At the heart of a robot joint with two crossing axes sits this carrier, on which two facing bevel gears turn and from which a pin for a third gear stands out at right angles. From its centre, each facing gear's bearing (20 mm bore, 7 mm wide) begins 18 mm out and must be movable inward by 0.3 mm by an M12 x 1 nut with a 23.5 mm head, while the pin is 22.96 mm in diameter with a 31 mm head that seats 15.5 mm from the centre and must not turn. All three gears begin 18 mm from the centre, each facing gear pushes its bearing with up to 1,700 N sideways and 430 N outward, a 10 mm way for cables must cross both other axes, two small covers are screwed on 10 mm either side of its mouths' middle, and 24 are made each year.

Three axes have to meet at one point, so I machine the carrier from one block of 7075, with the stubs and the pin's bore located from each other.

The body is 31 mm square, with its corners turned to 38 mm across, and 32 mm long, which keeps it clear of the gears on every side. A 23 mm bore for the pin leaves 4 mm to the faces beside it. Over the last 4.5 mm at each end the turned corners thin this wall, and in the last 0.4 mm the bore breaks out at its sides; the sharp edges there must be deburred. The stubs' hollows and the cables' way open the middle 11 mm of the bore, so about 9.5 mm of closed bore remains for the bond on either side, 19 mm in all. The pin is bonded there, and a small blind hole takes a 2 mm pin that stops it turning.

The stubs are 20 mm in diameter. Their shoulders lie at 17.7 mm, so a bearing has its 0.3 mm of travel, and they end 0.5 mm short of the nut's head. Each is hollow, with an M12 x 1 thread. With 1,700 N acting 3.8 mm from its root, a stub sees about 9 MPa.

The cables' way goes through the two remaining faces. Four M3 threads beside its mouths hold the covers.

The part in CadQuery (millimetres):

```python
"""Cross. The carrier: stubs for the side gears along z, and a bore along y in which the output's pin is clocked and bonded."""

import cadquery as cq

EDGE, LEAD_IN = 0.3, 0.5  # lead-in chamfers of turned pieces, and of milled seats and pockets
PIN_SEAT = 1.98
SNUG = 0.01
BEARING_BORE = 20  # F6804
MESH_TRAVEL = 0.3
CROSS_FLAT = 15.5
CROSS_BORE = 23
CROSS_WAY = 10
CROSS_SCREWS = 10
PIN_HEAD, CLOCKING_R, CLOCKING_L = (31, 2), 13.7, 6
GEAR_NOSE = 18
STUB_END = 25
NUT_THREAD, NUT_PITCH, NUT_TAPPED, NUT_GAP = 12, 1, 9, 0.5  # gap: between its head and the stub's end

stub, end, shoulder = BEARING_BORE + SNUG, STUB_END - NUT_GAP, GEAR_NOSE - MESH_TRAVEL

# The turned piece
cross = (
    cq.Workplane("XY")
    .cylinder(2 * 16, 38 / 2)
    .edges("%CIRCLE")
    .chamfer(EDGE)
    .union(cq.Workplane("XY").cylinder(2 * shoulder, CROSS_BORE / 2).edges("%CIRCLE").chamfer(EDGE))
    .union(cq.Workplane("XY").cylinder(2 * end, stub / 2))
)

# The bore, with a gear nut's thread at each end
cross = (
    cross.faces(">Z")
    .workplane()
    .cboreHole(NUT_THREAD - NUT_PITCH, NUT_THREAD, NUT_TAPPED)
    .faces("<Z")
    .workplane()
    .hole(NUT_THREAD, NUT_TAPPED)
)
cross = cross.edges(cq.selectors.RadiusNthSelector(0)).chamfer(NUT_PITCH / 2 / 3)
cross = cross.faces("<Z or >Z").edges().chamfer(EDGE)

# The flats
cross = cross.intersect(cq.Workplane("XY").box(2 * CROSS_FLAT, 2 * CROSS_FLAT, 2 * STUB_END))

# The pin's bore with its lead-in, and the way across it
front = cq.Workplane("ZX", origin=(0, CROSS_FLAT, 0))
cross = cross.copyWorkplane(front).cskHole(CROSS_BORE, CROSS_BORE + 2 * LEAD_IN, 90)
cross = cross.cut(cq.Workplane("YZ").cylinder(40, CROSS_WAY / 2))

# Tapped holes through both side walls
cross = (
    cross.copyWorkplane(cq.Workplane("YZ", origin=(CROSS_FLAT, 0, 0)))
    .pushPoints([(0, -CROSS_SCREWS), (0, CROSS_SCREWS)])
    .hole(3)
)

# The clocking pin's seat
cross = (
    cross.copyWorkplane(front)
    .pushPoints([(CLOCKING_R, 0)])
    .hole(PIN_SEAT, CLOCKING_L - PIN_HEAD[1])
)

result = cross
```
